On the side of a pressure washer, a holder steadies the stowed spray gun, which is dropped in muzzle first and drawn out upward; its weight stands on a separate cup below. The holder hangs on an upright T-rail 60 mm long, with a head 24 mm wide and 3 mm thick standing 4 mm off the wall on a 6 mm neck, and the wall has a dent 18 mm wide, 3 mm high and 1.3 mm deep at its middle, centred under the rail 86 mm below its top. From the rail's centre line the wall falls away by 0.05 mm per mm to each side. The barrel's axis runs parallel to the wall, 30 mm out and 12 mm forward of the rail's centre; its muzzle is 37 mm across at most and ends 53 mm below the rail's top, and the lance beneath it is up to 30 mm across. It works outdoors, is fitted without tools, and 60,000 are needed a year.

Two things matter here: the gun must slide freely, and drawing it out must not lift the holder off its rail.

I mould it in PP as an open square sleeve, 112 mm high with 2.5 mm walls. Inside it is 40 mm across at the foot and 38 mm at the mouth. The 37 mm muzzle therefore passes with 0.5 mm a side, and the taper lets the piece come upward off one core.

A thick back plate holds the T-slot, 24.2 mm wide for the head and 6.2 mm for the neck. The slot is open below and closed above by a 3 mm roof. The holder slides down the rail until the roof rests on the rail's end.

At the foot, two barbs, each 3 mm wide, stand 0.9 mm proud of the wall's centre line. They sit 6 mm to either side of it, where the wall has fallen away by 0.3 mm, and so reach 0.6 mm into the dent. They snap in at the end of the slide and resist the upward drag of the gun. The same core forms sleeve and slot, so no side slide is needed.

The barbs hold only if the foot stays close to the wall. With the same draft as the rest of the slot, its wall-side face would stand 0.6 mm clear of the head at the rail's lower end. The gun's drag, 30 mm out from the wall, could then tip the holder's foot outward by 0.9 mm, which is more than the barbs' 0.6 mm. That face therefore runs parallel to the rail, 0.1 mm clear of the head over the full 60 mm. The foot tips by only 0.2 mm, and the barbs keep 0.4 mm of their hold.

To snap in, the barbs must spring by that same 0.4 mm. Below the rail the face slopes back to almost 2 mm clear, which leads the rail's top in and leaves the lips that carry the barbs 1.8 mm thick. Taken as a strip 10 mm wide, 7 mm from root to barb, in PP of 1400 MPa, each lip needs about 25 N to bend that far; at 2.9 mm thick it would need 100 N. The slot nowhere narrows downward, so the core still draws. The parallel face has no draft, and the core is polished along the draw there.

The model, in CadQuery:

```python
"""Gun holder, upright as fitted.

The origin lies on the barrel's axis, 182 mm above the rail's top. The wall is toward +X, and forward is -Y.
"""

from math import atan, degrees, radians, tan
import cadquery as cq

SIDES = (-1, 1)
WALL = 2.5
HALF_WIDTH = 146
WAIST_Z = 267
LEAN = 0.024
RAIL_Z, RAIL_LENGTH, RAIL_GAP, RAIL_HALF = 478, 60, 4, 12
GUN_AT = cq.Location((-166, -12, 691), (0, 1, 0), degrees(atan(LEAN)))
HOLSTER_Z, HOLSTER_HEIGHT = -270, 112
RAIL_IN_GUN = (GUN_AT.inverse * cq.Location((-(HALF_WIDTH + LEAN * (WAIST_Z - RAIL_Z)), 0, RAIL_Z))).toTuple()[0]
MUZZLE_D = 37
DRAFT = 0.5


def prism(u0, u1, v0, v1, z, height, r=0):
    """A rectangle with corner radius r, extruded upwards from z and narrowing with the draft."""
    outline = cq.Sketch().rect(u1 - u0, v1 - v0)
    if r:
        outline = outline.vertices().fillet(r).reset()
    return (
        cq.Workplane("XY", origin=((u0 + u1) / 2, (v0 + v1) / 2, z))
        .placeSketch(outline)
        .extrude(height, taper=DRAFT)
    )


def holster_form(t):
    x = RAIL_IN_GUN[0]
    half = MUZZLE_D / 2 + 1.5 + WALL
    return prism(-half + t, x - RAIL_GAP - 3.4 - t, -half + t, half - t, HOLSTER_Z - t, HOLSTER_HEIGHT + 2 * t, 8 - t)


def rail_slot(u0, u1, v0, v1):
    """A slot of the given size at the top of the rail, widening down through the open bottom."""
    bottom = HOLSTER_Z - 1
    height = RAIL_IN_GUN[2] + RAIL_LENGTH / 2 - bottom
    flare = height * tan(radians(DRAFT))
    return prism(u0 - flare, u1 + flare, v0 - flare, v1 + flare, bottom, height)


x, y, z = RAIL_IN_GUN
low, high = z - RAIL_LENGTH / 2, z + RAIL_LENGTH / 2 + 1
# Keeps the slot's wall-side face parallel to the rail, 0.1 clear of its head; the slope below leads the rail's top in
guide = (
    cq.Workplane("XZ", origin=(0, y, 0))
    .polyline([(x - RAIL_GAP + 0.1, low), (x - RAIL_GAP + 0.1, high), (x, high), (x, low - 8)])
    .close()
    .extrude(20, both=True)
)
holder = (
    holster_form(0)
    .union(prism(x - 11, x - 0.2, y - RAIL_HALF - 3.4, y + RAIL_HALF + 3.4, HOLSTER_Z, z + RAIL_LENGTH / 2 + 3 - HOLSTER_Z, 2))
    .cut(holster_form(WALL))
    # Below the guide, the slot is deeper and leaves thin lips, on which the barbs spring
    .cut(rail_slot(x - RAIL_GAP - 3.1, x - RAIL_GAP + 1.2, y - RAIL_HALF - 0.1, y + RAIL_HALF + 0.1).cut(guide))
    .cut(rail_slot(x - RAIL_GAP - 1, x + 2, y - 3.1, y + 3.1))
)
for s in SIDES:
    holder = holder.union(
        cq.Workplane("XY", origin=(x - 1, y + s * 6, HOLSTER_Z)).box(1.9, 3, 2.7, centered=(False, True, False))
    )

result = holder
```
